Sixty covers a year are needed for the front end of an indoor robot, over its charging contacts and leads. Heights are from the floor, depths from the steel bulkhead it closes against, x from the centre line. The bulkhead has 4.5 mm screw holes at x = ±116, height 338, and x = ±106, height 190; the deck starts at 366 and a scanner's top lies at 138. A contact block, 190 by 72 mm with corners of 6 mm radius, comes through the front at height 239; its ledge at depth 31.5 supports the cover and has M4 threads at x = ±100, 32 above and below the middle. Two 24 mm bumper posts pass at x = ±50, height 162, with a 9.5 mm cable plug between them. A scanner's lead enters from below at x = 16, depth 9. A charging socket with a 20 mm barrel sits at height 340 and is plugged by hand. Splashes must drain. The bumper leaves 56 mm of depth.

The cover is a 3 mm shell of sintered PA12, painted. Printing gives bosses, a thick socket seat and openings on several faces without a tool, which 60 a year would not repay.

It is 34.5 mm deep, so its flat front has its inner face on the contact block's ledge and is screwed there; a hard push on the front goes into the block. The opening of 191 by 73 leaves 0.5 mm round the block. Above, the face leans back by about 14°, which tips the socket up toward the hand. A boss thickens the wall there.

Four bosses of 11 mm reach back to the bulkhead, with 3.3 mm holes for tapping screws driven from behind the bulkhead. The posts get 26 mm holes and each lead an 11 mm one. An 8 mm hole in the bottom drains the space. The top ends at 365.5, just under the deck.

CAD program (FreeCAD, mm):

```python
"""Front cover. z is the height from the floor; y = 0 is the robot's middle and the front looks toward -y, so the bulkhead's face lies at y = -402.5."""

import math
import FreeCAD as App
import Part
from FreeCAD import Vector

SIDES = (1, -1)
CLEAR = {3: 3.4, 4: 4.5, 5: 5.5, 6: 6.6, 8: 9}
SQUEEZED = 2
SHEET = 2.5
TUB_Y = 400
TUB_TOP = 364
DECK_Z = TUB_TOP + SQUEEZED
DRAIN_D = 8
BULKHEAD_Y = TUB_Y + SHEET
COVER_WALL, COVER_GAP = 3, 1
COVER_RINGS = [(140, 104, 424), (146, 112, 432), (160, 117, 437), (300, 127, 437), (DECK_Z - 0.5, 131, 421)]  # z, half width, y
COVER_R, COVER_SCREWS = 16, [(116, 338), (106, 190)]
COVER_LEAN = math.degrees(math.atan2(COVER_RINGS[3][2] - COVER_RINGS[4][2], COVER_RINGS[4][0] - COVER_RINGS[3][0]))
STRIP_Z = 239
STRIP_FACE = 443
ELECTRODE = (190, 72)
FACE_SCREW = (100, 32)
SOCKET_Z = 340
SOCKET_D = 20
SOCKET_BOSS = 5
BUMPER_Z = 162
POST_X = 50
POST_D = 24
EDGE_HOLE = 11
SCANNER_LEAD = (16, 9)


def sin(angle):
    return math.sin(math.radians(angle))


def cos(angle):
    return math.cos(math.radians(angle))


def tan(angle):
    return math.tan(math.radians(angle))


Y = Vector(0, 1, 0)
Z = Vector(0, 0, 1)


def four(x, y):
    return [(a * x, b * y) for a in SIDES for b in SIDES]


def drilled(d, depth, place, way):
    """A hole of that depth from a place, along way; the tool starts 1 mm before the place."""
    return Part.makeCylinder(d / 2, depth + 1, place - way, way)


def cover_body(wall):
    """The cover's outline, set in by wall. It runs on 5 mm behind the bulkhead's face."""
    rings = []
    r = COVER_R - wall
    m = r * (1 - cos(45))
    back = 5 - BULKHEAD_Y
    for k, (z, half, y) in enumerate(COVER_RINGS):
        h = z + (wall, 0.6 * wall, 0.2 * wall, 0, -wall)[k]
        x = half - wall
        front = wall - y
        a = Vector(-x, back, h)
        b = Vector(-x, front + r, h)
        c = Vector(-x + r, front, h)
        d = Vector(x - r, front, h)
        e = Vector(x, front + r, h)
        f = Vector(x, back, h)
        rings.append(Part.Wire([
            Part.LineSegment(a, b).toShape(),
            Part.Arc(b, Vector(-x + m, front + m, h), c).toShape(),
            Part.LineSegment(c, d).toShape(),
            Part.Arc(d, Vector(x - m, front + m, h), e).toShape(),
            Part.LineSegment(e, f).toShape(),
            Part.LineSegment(f, a).toShape(),
        ]))
    return Part.makeLoft(rings, True, True)


SOCKET_AT = Vector(0, (SOCKET_Z - COVER_RINGS[3][0]) * tan(COVER_LEAN) - COVER_RINGS[3][2], SOCKET_Z)
SOCKET_OUT = Vector(0, -cos(COVER_LEAN), sin(COVER_LEAN))
FACE_SCREWS = [Vector(x, -COVER_RINGS[3][2], STRIP_Z + z) for x, z in four(*FACE_SCREW)]


def end_cover():
    behind = Part.makeBox(300, 20, 300, Vector(-150, -BULKHEAD_Y, 100))
    cover = cover_body(0).cut(behind).cut(cover_body(COVER_WALL))

    screws = [Vector(s * x, -BULKHEAD_Y, z) for x, z in COVER_SCREWS for s in SIDES]
    inside = cover_body(1)
    for place in screws:
        cover = cover.fuse(Part.makeCylinder(5.5, 40, place, -Y).common(inside))
    holes = [drilled(3.3, 13, place, -Y) for place in screws]
    holes += [drilled(POST_D + 2, 50, Vector(s * POST_X, -BULKHEAD_Y, BUMPER_Z), -Y) for s in SIDES]

    cover = cover.fuse(Part.makeCylinder(15, SOCKET_BOSS - 1, SOCKET_AT - SOCKET_OUT * SOCKET_BOSS, SOCKET_OUT))
    cover = cover.removeSplitter()
    holes.append(drilled(SOCKET_D + 0.4, SOCKET_BOSS, SOCKET_AT, -SOCKET_OUT))

    holes.append(drilled(DRAIN_D, 10, Vector(0, -BULKHEAD_Y - DRAIN_D, COVER_RINGS[1][0]), -Z))  # a drain
    holes.append(drilled(EDGE_HOLE, 25, Vector(0, -BULKHEAD_Y - 50, BUMPER_Z), Y))  # for the safety edge's lead
    lead = Vector(SCANNER_LEAD[0], -BULKHEAD_Y - SCANNER_LEAD[1], COVER_RINGS[1][0])
    holes.append(drilled(EDGE_HOLE, 10, lead, -Z))  # for the scanner's lead
    for hole in holes:
        cover = cover.cut(hole)
    return cover


cover = end_cover()
width, height = ELECTRODE[0] + COVER_GAP, ELECTRODE[1] + COVER_GAP
window = Part.makeBox(width, 15, height, Vector(-width / 2, -STRIP_FACE, STRIP_Z - height / 2))
window = window.makeFillet(6.5, [e for e in window.Edges if abs(e.Length - 15) < 1e-6])
cover = cover.cut(window)
for place in FACE_SCREWS:
    cover = cover.cut(drilled(CLEAR[4], 2 * COVER_WALL, place, Y))

result = cover
Part.show(result)
```
